When a user twists the sleeve of a drill chuck, this part climbs out of the chuck's body and pushes three jaws forward. Twisting back, it must pull them in again.

Interfaces, from the body's front face, with the jaws wide open:
- Body: left-hand Tr14x2 thread, full from 1.4 to 21.5 mm behind the face. An arbor blocks the bore at 37 mm. The body's face is the open stop.
- Travel: 22.1 mm forward.
- Jaws: three at 120 degrees. Each ends in a flat tee, 6.8 mm wide and 2 mm thick, on a neck 4.2 mm wide and 2.5 mm long. The tee's end face lies 6 mm ahead of the body's face. Each jaw moves 8.05 mm toward the axis as this part advances, and turns it.
- Guide: 26 mm bore up to 29 mm ahead, then narrowing at 20 degrees a side to a floor at 33 mm.

Performance: 5 N m must give at least 3 kN of thrust. Drilling adds up to 25 N m and 25 kN. The setting must hold when released. Quantity: 8,000 a year.

Thrust, torque and sliding feet all meet in this part, so it is turned from 42CrMo4, hardened to about 50 HRC, and its head is ground.

The thread's lead angle is 2.8 degrees against 8.8 degrees of dry friction, so it holds its setting. It gives 5,000 / (6.5 × tan 11.6°) = 3.7 kN by hand.

The stem is 34 mm long. Open, it stops 3 mm short of the arbor; fully forward, 12 mm is still in the body. An 11.2 mm undercut behind the head lets the tool run out, with a 1.5 mm radius at the root. There 25 kN gives 25,000 / 98.5 = 254 MPa, and 25 N m adds 16 × 25,000 / (π × 11.2³) = 91 MPa of shear.

The head is 25.9 mm across and 10 mm long, with its front edge tapered to follow the guide. Three T-slots run from the centre out through the rim, so the cutter can enter and the jaws can slide in. Their throats are 4.5 mm wide, and 6 mm of metal lies under their floors.

CAD program (CadQuery, mm):

```python
"""Spindle screw, with the jaws wide open. Z runs back toward the arbor; the body's front face lies at BODY_Z, not at 0."""

from math import radians, tan
import cadquery as cq

EDGE = 0.3
PLAY = 0.05
CONE = 20  # degrees a side
SLOPE = tan(radians(CONE))
BODY_Z = 42.5
SCREW_D, LEAD, FLANK, CREST_GAP, BACKLASH = 14, 2, 15, 0.25, 0.1
PITCH_D, CORE_D = SCREW_D - LEAD / 2, SCREW_D - LEAD - 2 * CREST_GAP
STEM_L, STEM_EDGE = 34, 1.4  # stops 3 short of the arbor
UNDERCUT_D, UNDERCUT_W, UNDERCUT_R = SCREW_D - 2 * STEM_EDGE, 4, 1.5
HEAD_BORE, HEAD_L, HEAD_TAPER = 26, 10, 4  # the head's front narrows with the guide's bore
HEAD_D, HEAD_Z = HEAD_BORE - 2 * PLAY, BODY_Z - HEAD_L
THROAT_W, TEE_W, TEE_H, TEE_DEPTH = 4.5, 7.5, 2.2, 4  # T-slots for the jaws' feet
JAW_ANGLES = (60, 180, 300)


def gap_width(d):
    """Width of the trapezoidal thread's gap at diameter d."""
    return (LEAD + BACKLASH) / 2 + (d - PITCH_D) * tan(radians(FLANK))


def thread_gap(root_d, mouth_d, z):
    """One left-hand turn of that gap, starting at z."""
    root, mouth = (gap_width(d) / 2 for d in (root_d, mouth_d))
    turn = cq.Wire.makeHelix(LEAD, LEAD, PITCH_D / 2, center=cq.Vector(0, 0, z), lefthand=True)
    return (
        cq.Workplane("XZ")
        .polyline([(root_d / 2, z - root), (mouth_d / 2, z - mouth), (mouth_d / 2, z + mouth), (root_d / 2, z + root)])
        .close()
        .sweep(turn, isFrenet=True)
    )


tail = BODY_Z + STEM_L
screw = (
    cq.Workplane("XZ")
    .moveTo(0, HEAD_Z)
    .lineTo(HEAD_D / 2 - HEAD_TAPER * SLOPE, HEAD_Z)
    .lineTo(HEAD_D / 2, HEAD_Z + HEAD_TAPER)
    .lineTo(HEAD_D / 2, BODY_Z - EDGE)
    .lineTo(HEAD_D / 2 - EDGE, BODY_Z)
    .lineTo(UNDERCUT_D / 2 + UNDERCUT_R, BODY_Z)
    .tangentArcPoint((UNDERCUT_D / 2, BODY_Z + UNDERCUT_R), relative=False)
    .lineTo(UNDERCUT_D / 2, BODY_Z + UNDERCUT_W - STEM_EDGE)
    .lineTo(SCREW_D / 2, BODY_Z + UNDERCUT_W)
    .lineTo(SCREW_D / 2, tail - STEM_EDGE)
    .lineTo(SCREW_D / 2 - STEM_EDGE, tail)
    .lineTo(0, tail)
    .close()
    .revolve(360, (0, 0, 0), (0, 1, 0))
)
for width, z, height in (THROAT_W, HEAD_Z, TEE_DEPTH), (TEE_W, HEAD_Z + TEE_DEPTH - TEE_H, TEE_H):
    slot = cq.Workplane("XY", origin=(0, 0, z)).box(HEAD_D, width, height, centered=(False, True, False))
    for angle in JAW_ANGLES:
        screw = screw.cut(slot.rotate((0, 0, 0), (0, 0, 1), angle))

gap = thread_gap(CORE_D, SCREW_D + CREST_GAP, BODY_Z + LEAD)
for turn in range(int(STEM_L / LEAD)):
    screw = screw.cut(gap.translate((0, 0, turn * LEAD)))

result = screw
```
